Cables rise through the middle of a robot's turning axis, and this fixed piece leads them through a chamber full of grease. Take the underside of the reducer's stationary output as zero, with heights upward. That part has a 120 mm bore for the first 25 mm and four M5 threads on a 140 mm circle in its underside, inside a 172 mm hole in the base. Above, an input sleeve with a 123 mm bore spins round the piece at up to 840 rpm. At about 209 mm the lip of a 120 x 140 x 13 mm seal, which turns with the turret at up to 145°/s, has to run on it. A plastic liner 110 mm across is pressed in from the top. No grease may reach the cables.

Two leaks have to be closed: one at the turning seal above, the other at the joint with the reducer below. The tube is 119.96 mm outside, which suits both the 120 mm bore and the seal, and leaves 1.5 mm to the spinning sleeve. It ends at 216 mm, so the lip runs well below the 1.5 mm chamfer that leads the seal on.

Near the foot, a groove 3 mm wide and 117 mm at its floor starts at 16 mm. Its O-ring lies inside the 25 mm of close bore and seals the joint.

The bore is 110 mm for the liner, which leaves a 5 mm wall. A flange 154 mm across and 6 mm thick takes the four screws from below and clears the 172 mm hole by 9 mm all round. I turn the piece from C45 hollow bar, so that seal surface, groove and flange run true to each other. Turning leaves a fine spiral that wears the lip and can carry grease under it, so the seal's track, from 204 to 214 mm, is then plunge-ground to Ra 0.2 to 0.8 µm, at the same 119.96 mm.

CAD program (build123d, mm):

```python
"""Turret tube."""

import math
from typing import NamedTuple
from build123d import *

SIDE = Rot(90, 0, 0)  # the plane of the arm: x to the rear, y up, z toward the near side
FLIP = Rot(180, 0, 0)


def polar(radius, degrees, start=(0, 0)):
    return (start[0] + radius * math.cos(math.radians(degrees)), start[1] + radius * math.sin(math.radians(degrees)))


def circle_of(count, diameter, first=0):
    return tuple(polar(diameter / 2, first + 360 * k / count) for k in range(count))


def up(x, y, z, turn=0):
    """A face that looks along +z."""
    return Pos(x, y, z) * Rot(0, 0, turn)


def down(x, y, z, turn=0):
    """A face that looks along -z."""
    return up(x, y, z, turn) * FLIP


METRIC = {3: (0.5, 5.5, 2.5, 3.4, 6.5), 4: (0.7, 7, 3, 4.5, 8), 5: (0.8, 8.5, 4, 5.5, 10), 6: (1, 10, 5, 6.6, 11), 8: (1.25, 13, 6, 9, 15),
          10: (1.5, 16, 8, 11, 18), 12: (1.75, 18, 10, 13.5, 20), 16: (2, 24, 14, 17.5, 26), 20: (2.5, 30, 17, 22, 33), 24: (3, 36, 19, 26, 40)}


class Bolts(NamedTuple):
    """A group of cap screws. face: the tapped face in its piece; grip: from there to the heads."""
    size: int
    length: int
    grip: float
    spots: tuple
    face: Location = Pos()
    fine: float = 0  # the pitch, if it isn't coarse

    @property
    def pitch(self):
        return self.fine or METRIC[self.size][0]

    @property
    def depth(self):
        return self.length - self.grip + max(2, math.ceil(1.5 * self.pitch))

    @property
    def drilled(self):
        return self.length - self.grip + 2 + math.ceil(2.5 * self.pitch)

    def holes(self, face, sunk=0):
        """Their clearance holes in the clamped piece; face bears the heads, sunk below its surface."""
        return Holes(face, self.spots, METRIC[self.size][3], self.grip, METRIC[self.size][4], sunk)


class Holes(NamedTuple):
    """Plain holes below a face, with a counterbore or spot face above it."""
    face: Location
    spots: tuple
    d: float
    depth: float
    sink_d: float = 0
    sunk: float = 0


class Seat(NamedTuple):
    """A machined face, land across, with a stepped bore: (diameter, depth), widest first."""
    face: Location
    land: float
    steps: tuple = ()
    seal: float = 0  # the depth of the lead-in, where a seal enters
    sealed: int = 0  # the step that it enters

    @property
    def lead_ins(self):
        """Depth and angle of the chamfer at each step that has one."""
        return {0: (LEAD_IN, 45)} | ({self.sealed: (self.seal, SEAL_ANGLE)} if self.seal else {}) if self.steps else {}


class Round(NamedTuple):
    """A turned piece that begins at z = start: steps (diameter, up to z) outside and inside; every edge is chamfered."""
    start: float
    outside: tuple
    inside: tuple = ()
    edge: float = 0.5

    def line(self, way):
        """Points (radius, z) of the outside (way 1) or the inside (-1)."""
        steps = self.outside if way > 0 else self.inside or ((0, self.outside[-1][1]),)
        radii = [-way * math.inf, *(d / 2 for d, _ in steps), -way * math.inf]
        points, low = [], self.start
        for (before, r, after), (_, high) in zip(zip(radii, radii[1:], radii[2:]), steps):
            first, last = (bool(r) and way * (r - other) > self.edge for other in (before, after))
            points += [(r - way * self.edge, low), (r, low + self.edge)] if first else [(r, low)]
            points += [(r, high - self.edge), (r - way * self.edge, high)] if last else [(r, high)]
            low = high
        return points


class Motor(NamedTuple):
    """z = 0 is the flange's face; the shaft points to +z."""
    square: float
    corner_d: float
    flange: float
    spigot: float
    circle: float
    screw: int
    shaft_d: float
    shaft: float
    collar: float  # the shaft's shoulder
    key: tuple  # width, height above the axis
    end_screw: tuple  # size, length, thickness of what it clamps the gear with
    body: float
    brake: tuple  # diameter, length
    encoder: tuple
    kg: float


class Gears(NamedTuple):
    module: float
    pinion: int
    wheel: int
    width: float
    web: float
    pilot: float

    @property
    def distance(self):
        return self.module * (self.pinion + self.wheel) / 2


SHOULDER = (-300, 570)
LOWER_ARM, FOREARM = 950, 1010
FLANGE_AHEAD = 170
BASE_TURN, ARM_LEAN, FOREARM_RISE = -36, 30, 11
ARM_ANGLE = 90 - ARM_LEAN
ELBOW = polar(LOWER_ARM, ARM_ANGLE, SHOULDER)
WRIST = polar(FOREARM, 180 - FOREARM_RISE, ELBOW)
AT_BASE = Rot(0, 0, BASE_TURN)
AT_FOREARM = SIDE * up(*ELBOW, 0, -FOREARM_RISE)
AT_WRIST = Pos(WRIST[0], 0, WRIST[1])
STOCK = 4
LEAD_IN = 1
PILOT_PLAY = 0.04
SEAL_ANGLE = 30
BIG_MOTOR = Motor(180, 232, 18, 114.3, 200, 12, 35, 79, 29, (10, 20.5), (8, 25, 6), 150, (150, 55), (116, 45), 23)
LONG_MOTOR = BIG_MOTOR._replace(body=187, kg=28)
SMALL_MOTOR = Motor(100, 134, 10, 95, 115, 8, 16, 39, 24, (5, 10), (5, 12, 3), 110, (86, 40), (72, 35), 5.6)
GEARS_1 = Gears(2.5, 28, 105, 24, 14, 136)
TUBE_1 = (120, 110, 216, 154, 6)  # outside, bore, length above the flange, flange, its thickness
TUBE_1_SCREWS = Bolts(5, 16, TUBE_1[4], circle_of(4, 140, 45), down(0, 0, 0))
TUBE_1_HOLES = TUBE_1_SCREWS.holes(down(0, 0, -TUBE_1[4]))
TUBE_1_RING = (117, 2, 16, 3)  # seals the tube in its carrier: bore, cord, where the groove begins, its width
TUNNEL = (320, 520, 170)  # width, face from the axis, top
TUNNEL_MOUTH = (260, 104, 92)  # width, height, centre above the floor
PANEL_FACE = Pos(0, TUNNEL[1], TUNNEL_MOUTH[2]) * Rot(0, 0, 180) * SIDE
PANEL = (304, 144, 6)
WASHER_6 = (6.4, 12, 1.6)
GASKET_GAP = WASHER_6[2]
TUNNEL_FLOOR = TUNNEL_MOUTH[2] - TUNNEL_MOUTH[1] / 2
EARTH_BAR, EARTH_PITCH = (112, 16, 10), 14
EARTH_BAR_SCREWS = Bolts(6, 20, EARTH_BAR[2], ((-48, 0), (48, 0)), up(92, 418, TUNNEL_FLOOR + 6, 90))  # its two bosses are left bare
EARTH_TERMINALS = Bolts(5, 8, 0, tuple(((k - 2.5) * EARTH_PITCH, 0) for k in range(6)), up(0, 0, EARTH_BAR[2]))
MOTOR_1_TURN = 84
SOCKET_SPOTS = ((-64, -26), (64, -26))
SOCKET_TAIL = 14
UNION_SPOTS, BULKHEAD_TAIL = ((-78, 32), (-44, 32)), 14
EARTH_SPOT = (-110, 32)
MOTOR_1_SPOT = polar(GEARS_1.distance, MOTOR_1_TURN)
MOTOR_1_PAD = 336
AT_SHOULDER = SIDE * Pos(*SHOULDER)
MOTOR_1_SCREWS = Bolts(12, 35, BIG_MOTOR.flange, circle_of(4, BIG_MOTOR.circle, 45), up(*MOTOR_1_SPOT, MOTOR_1_PAD, 90))
MOTOR_2_SCREWS = MOTOR_1_SCREWS._replace(face=AT_SHOULDER * down(0, 0, -50))
TIP_HALF = 75
MOTOR_3_TURN = 110  # its plugs and their cables stay behind the forearm
MOTOR_3_SCREWS = MOTOR_2_SCREWS._replace(face=down(0, 0, -65, MOTOR_3_TURN))
CAM_WIDTH = 14
PLUNGER_LEVEL = 8
MOTOR_4_PAD = 0
MOTOR_4_SCREWS = Bolts(8, 20, SMALL_MOTOR.flange, circle_of(4, SMALL_MOTOR.circle, 45), up(-FLANGE_AHEAD, 0, MOTOR_4_PAD, 90))
OUTLET_SCREWS = Bolts(6, 12, 3, ((-14, 0), (14, 0)), Pos(-250, -20, -14) * Rot(0, 0, -90) * SIDE)
AT_SWITCH = up(-74, TIP_HALF - CAM_WIDTH / 2, MOTOR_4_PAD)
SWITCH = (50, 30, 2 * PLUNGER_LEVEL)
SWITCH_SOCKET = 12
OUTLET_ANGLE = (76, 16, 22, 44, 3)  # width, below the screws, above them, forward, thickness
HOSE_ELBOW = (9, 22)  # height and reach of its port
HOSE_D = 8
OUTLET_SPOTS = ((-25, 20), (0, 31), (25, 26))  # across, forward: two air couplers and the signal socket
SOCKET_PLUG_END = (12, 10, 22)  # M12 x 1 to IEC 61076-2-101, from and to so far behind the socket's shoulder
TURRET_TUBE = Round(-TUBE_1[4], ((TUBE_1[3], 0), (TUBE_1[0] - PILOT_PLAY, TUBE_1[2])), (TUBE_1[1:3],), 1.5)


def turned(profile):
    """A solid of revolution about z from points (radius, z), or (radius, z, rounding)."""
    with BuildPart() as part:
        with BuildSketch(Plane.XZ) as sketch:
            Polygon(*[p[:2] for p in profile], align=None)
            for r, z, rounding in (p for p in profile if len(p) == 3):
                fillet(sketch.vertices().sort_by_distance((r, z, 0))[0], rounding)
        revolve(axis=Axis.Z)
    return part.part


def ring(bore, outside, z0, z1):
    return turned([(bore / 2, z0), (outside / 2, z0), (outside / 2, z1), (bore / 2, z1)])


def cutters(feature):
    """What machining a seat, a group of plain holes or a group of tapped holes takes away."""
    if isinstance(feature, Seat):
        over = STOCK + 3
        leads = {k: (deep * math.tan(math.radians(angle)), deep) for k, (deep, angle) in feature.lead_ins.items()}
        mouth = feature.steps[0][0] / 2 + leads[0][0] if feature.steps else 0
        profile, level = [(0, over), (feature.land / 2, over), (feature.land / 2, 0)] if feature.land else [(0, over), (mouth, over)], 0
        for k, (d, depth) in enumerate(feature.steps):
            profile += [(d / 2 + leads[k][0], level), (d / 2, level - leads[k][1])] if k in leads else [(d / 2, level)]
            profile.append((d / 2, level := -depth))
        return [feature.face * turned([*profile, (0, level)])]
    if isinstance(feature, Bolts):
        r, core = feature.size / 2, (feature.size - feature.pitch) / 2
        tool = turned([(0, 1), (r, 1), (r, -feature.depth), (core, -feature.depth), (core, -feature.drilled), (0, -feature.drilled - 0.36 * core)])
    else:
        r, top = feature.d / 2, feature.sunk + 1
        head = [(feature.sink_d / 2, top), (feature.sink_d / 2, 0), (r, 0)] if feature.sunk else [(r, top)]
        tool = turned([(0, top), *head, (r, -feature.depth - 1), (0, -feature.depth - 1 - 0.36 * r)])
    return [feature.face * Pos(*spot) * tool for spot in feature.spots]


def machine(features):
    """Cuts the features from the part that is being built."""
    for kind in (Seat, Bolts, Holes):
        if tools := [tool for feature in features if isinstance(feature, kind) for tool in cutters(feature)]:
            add(tools, mode=Mode.SUBTRACT, clean=kind is Seat)


def round_piece(shape, *features):
    with BuildPart() as part:
        add(turned(shape.line(1) + shape.line(-1)[::-1]))
        machine(features)
    return part.part


def motor_sockets(motor):
    """The mouths of the power and the encoder socket; each looks along the motor's +x."""
    return [Pos(x + 20, 0, z) * Rot(0, 90, 0) for x, z in
            ((motor.square / 2, 28 - motor.body), (motor.encoder[0] / 2, -motor.body - motor.brake[1] - motor.encoder[1] / 2))]


def point(place, x=0, y=0, z=0):
    return [round(v, 4) for v in (place * Pos(x, y, z)).position]


def heading(place, x=0, y=0, z=1):
    return [round(v, 7) for v in ((place * Pos(x, y, z)).position - place.position).normalized()]


UP = [0, 0, 1]
FAR = [0, 1, 0]
FRONT = [-1, 0, 0]
REAR = [1, 0, 0]
AT_MOTOR_1, AT_MOTOR_2 = MOTOR_1_SCREWS.face * FLIP, MOTOR_2_SCREWS.face * FLIP
AT_MOTOR_3 = AT_FOREARM * MOTOR_3_SCREWS.face * FLIP
AT_MOTOR_4 = AT_WRIST * MOTOR_4_SCREWS.face * FLIP
AT_OUTLETS = AT_WRIST * OUTLET_SCREWS.face
OUTLETS = [AT_OUTLETS * Pos(x, OUTLET_ANGLE[2] - OUTLET_ANGLE[4], z) * SIDE for x, z in OUTLET_SPOTS]
ELBOWS = [face * down(0, 0, -BULKHEAD_TAIL, turn) for face, turn in zip(OUTLETS, (180, 170))]
AT_BAR = AT_BASE * EARTH_BAR_SCREWS.face
AT_PANEL = AT_BASE * PANEL_FACE * Pos(0, 0, GASKET_GAP)
SOCKETS, UNIONS = ([AT_PANEL * Pos(*spot, PANEL[2]) for spot in spots] for spots in (SOCKET_SPOTS, UNION_SPOTS))
AT_EARTH = AT_PANEL * down(*EARTH_SPOT, 0)
INSIDE = heading(AT_EARTH)
AXIS_AMPS = (16, 17.2, 12.2, 4)  # at each joint's rated torque
MOTOR_LEADS = (4, 6, 4, 1)  # mm2 of phases and earth


def plug(on, by, face, exit=None, **more):
    return {"on": on, "by": by, "at": point(face), "out": heading(face), **({"exit": exit} if exit else {}), **more}


ENDS = {name: plug(f"{piece} housing-1", f"heavy-duty {pins}", place * down(0, 0, -SOCKET_TAIL), drawn=f"{piece} insert-1", amps=amps, mm2=mm2, keyed="coding pins", fitted_in_place=True)
        for place, (name, piece, pins, amps, mm2) in zip(SOCKETS, (("power", "Power socket", 21, 40, 6), ("signal", "Socket", 72, 10, 2.5)))}
ENDS["battery"] = {"board": "Battery board-1", "ref": "J1", "fitted_in_place": True}
ENDS["earth"] = {"on": "Earth screw-1", "by": "ring M8", "at": point(AT_EARTH), "out": heading(AT_EARTH, 0, 1, 0), "row": INSIDE}
for k, spot in enumerate(EARTH_TERMINALS.spots, 1):
    ENDS[f"bar{k}"] = {"on": f"Terminal screw-{k}", "by": "ring M5", "at": point(AT_BAR * EARTH_TERMINALS.face, *spot), "out": heading(AT_BAR, 0, 1, 0), "row": UP}
ENDS["overrun"] = plug("Limit switch body-1", "M12 4", AT_WRIST * AT_SWITCH * Pos(-SWITCH[0] - SWITCH_SOCKET, 0, PLUNGER_LEVEL) * Rot(0, -90, 0), UP)
ENDS["gripper"] = plug("Gripper socket-1", "M12 12", OUTLETS[2] * down(0, 0, -SOCKET_PLUG_END[2]), FAR)
CABLES = [{"kind": "12x0.25 robot cable", "from": "signal", "to": "gripper", "cores": [
    [net, str(33 + k), str(1 + k), colour, 1 if k < 2 else 0.1] for k, (net, colour) in enumerate(zip(
        ["TOOL_24V", "TOOL_0V", *(f"TOOL_IO{n}" for n in range(1, 11))], "brown blue white green pink yellow black grey red violet grey-pink red-blue".split()))]}]
CABLES += [{"kind": "4x0.25 robot cable", "from": "signal", "to": "overrun", "cores": [
    [net, str(45 + k), str(1 + k), colour, 0.1] for k, (net, colour) in enumerate(zip(("STOP_A", "STOP_A_BACK", "STOP_B", "STOP_B_BACK"), ("brown", "white", "blue", "black")))]}]
WIRES = [["PE", "power.PE", "bar1.1", "6 mm2 green-yellow flex"], ["PE", "earth.1", "bar2.1", "6 mm2 green-yellow flex"]]
for k in (1, 2):
    ENDS[f"union{k}"] = plug(f"Air union-{k}", "fitting", UNIONS[k - 1] * down(0, 0, 1 - BULKHEAD_TAIL))
    ENDS[f"outlet{k}"] = plug(f"Hose elbow-{k}", "fitting", ELBOWS[k - 1] * Pos(HOSE_ELBOW[1], 0, HOSE_ELBOW[0]) * Rot(0, 90, 0))
    CABLES.append({"kind": "black PU hose 8x5", "d": HOSE_D, "finish": "black rubber", "from": f"union{k}", "to": f"outlet{k}"})
for axis, size, number, unit, place, exits in ((1, "Main", 1, BIG_MOTOR, AT_MOTOR_1, (FRONT, FRONT)), (2, "Shoulder", 1, LONG_MOTOR, AT_MOTOR_2, (FAR, FAR)),
                                               (3, "Main", 2, BIG_MOTOR, AT_MOTOR_3, [heading(AT_MOTOR_3, 0, 1, 0)] * 2), (4, "Wrist", 1, SMALL_MOTOR, AT_MOTOR_4, (UP, REAR))):
    kinds = ("M17 6", "M12 8") if unit is SMALL_MOTOR else ("M40 6", "M17 8")
    amps, mm2 = AXIS_AMPS[axis - 1], MOTOR_LEADS[axis - 1]
    for name, part, kind, mouth, way in zip(("motor", "encoder"), ("housing", "encoder"), kinds, motor_sockets(unit), exits):
        ENDS[f"{name}{axis}"] = plug(f"{size} motor {part}-{number}", kind, place * mouth, way, keyed="cut to reach only its own motor")
    # net, contact of the power socket, contact of the motor's plug as it is marked, colour, amps
    phases = [(phase, 3 * axis - 2 + k, phase, colour, amps) for k, (phase, colour) in enumerate(zip("UVW", ("brown", "black", "grey")))]
    leads = [(f"3x{mm2} screened", phases)] if unit is SMALL_MOTOR else [(f"1x{mm2} screened", [phase]) for phase in phases]
    leads += [("2x0.5", [("BRAKE", 11 + 2 * axis, "+", "red", 1), ("BRAKE_0V", 12 + 2 * axis, "-", "blue", 1)])]
    signal = zip(("5V", "0V", "DATA_P", "DATA_N", "PTC_A", "PTC_B", "BAT", "BAT_0V"), ("red", "blue", "green", "yellow", "grey", "pink", "brown", "white"), (0.15, 0.15, *[0.01] * 6))
    CABLES += [{"kind": f"{kind} robot cable 600 V", "from": "power", "to": f"motor{axis}",
                "cores": [[f"M{axis}_{net}", str(first), second, colour, load] for net, first, second, colour, load in cores]} for kind, cores in leads]
    CABLES += [{"kind": "8x0.25 screened robot cable", "from": "signal", "to": f"encoder{axis}",
                "cores": [[f"E{axis}_{net}", str(8 * axis - 8 + k), str(k), colour, load] for k, (net, colour, load) in enumerate(signal, 1)]}]
    WIRES += [["PE", f"bar{axis + 2}.1", f"motor{axis}.PE", f"{mm2} mm2 green-yellow flex 600 V"],
              [f"VBAT>E{axis}_BAT", f"battery.{2 * axis - 1}", f"signal.{8 * axis - 1}", "AWG24 red", 0.01],
              [f"GND>E{axis}_BAT_0V", f"battery.{2 * axis}", f"signal.{8 * axis}", "AWG24 black", 0.01]]
tube = round_piece(TURRET_TUBE, TUBE_1_HOLES)
seal = TUBE_1_RING

bore, cord, start, width = seal
with BuildPart() as part:
    add(tube)
    add(ring(bore, bore + 2 * cord, start, start + width), mode=Mode.SUBTRACT)

result = part.part
```
